A keyboard tray hangs out behind a machine, and this arm holds it. Zero is the rear face of a 38 mm square post, which has a 9 mm cross hole at the arm's axis for an M8 x 55 screw. At 40 a second post stands under the arm, with an M8 thread in its top. The arm passes through a 43 mm square opening in a pane at 59 to 65. The tray is 5 thick, lies on top from 86 to 326, and is drilled for M5 at 99 and 125. Tray and keyboard weigh 2.5 kg, and someone may lean on the far edge with 50 N. Yearly need: ten.

The moment peaks over the second post: 50 N x 286, plus the weight of tray and keyboard, makes about 18.5 N m. I use 38 mm T-slot profile in 6063, which passes the opening with 2.5 to spare all round. The tray's M5 screws go into nuts in its top slot.

It is sawn to 281, so the tray is backed to within 45 of its far edge. The front end is tapped M8, 24 deep, and is drawn against the post. An upright 9 mm hole at 40 takes the screw into the second post.

That hole is also the weakest section. Counting only the profile's upper and lower lips beside it, the second moment is about 53,000 mm⁴, so the stress stays near 7 MPa.

The model, in CadQuery:

```python
"""Keyboard arm, drawn standing on its front end: z = 0 is the first post's rear face, and z runs out along the arm.
On the machine the arm lies level, and the y axis of this drawing (BACK) points down."""

import cadquery as cq

CLEARANCE = {3: 3.4, 4: 4.5, 5: 5.5, 6: 6.6, 8: 9, 10: 11}
TAP_DRILL = {3: 2.5, 4: 3.3, 5: 4.2, 6: 5, 8: 6.8, 10: 8.5, 12: 10.2, 16: 14}

PROFILE, SLOT, SLOT_LIP, SLOT_ROOM, PROFILE_CORE, PROFILE_R = 38, 8.2, 3, 19, 15, 3
HALF = PROFILE / 2
GUARD_REAR = 849
KEYBOARD_ARM_Y = (790 + HALF, 1090)


def profile(length, d=8):
    """A length of T-slot profile along z, tapped at the foot."""
    half_slot = [(SLOT / 2, HALF), (SLOT / 2, HALF - SLOT_LIP), (SLOT_ROOM / 2, HALF - SLOT_LIP),
                 (SLOT_ROOM / 2, HALF - SLOT_LIP - 3.5), (4.5, PROFILE_CORE / 2)]
    slot = (
        cq.Workplane("XY")
        .polyline(half_slot + [(-u, v) for u, v in half_slot[::-1]])
        .close()
        .extrude(length)
    )
    body = (
        cq.Workplane("XY")
        .box(PROFILE, PROFILE, length, centered=(True, True, False))
        .edges("|Z")
        .fillet(PROFILE_R)
    )
    for angle in (0, 90, 180, 270):
        body = body.cut(slot.rotate((0, 0, 0), (0, 0, 1), angle))
    return (
        body
        .faces("<Z").workplane(origin=(0, 0, 0)).hole(TAP_DRILL[d])
        .faces("<Z").workplane(origin=(0, 0, 0)).hole(d, 3 * d)
    )


def cross_hole(z, d):
    return cq.Workplane("XZ", origin=(0, HALF, z)).circle(d / 2).extrude(PROFILE)


arm = profile(KEYBOARD_ARM_Y[1] - KEYBOARD_ARM_Y[0])
result = arm.cut(cross_hole(GUARD_REAR - KEYBOARD_ARM_Y[0], CLEARANCE[8]))
```
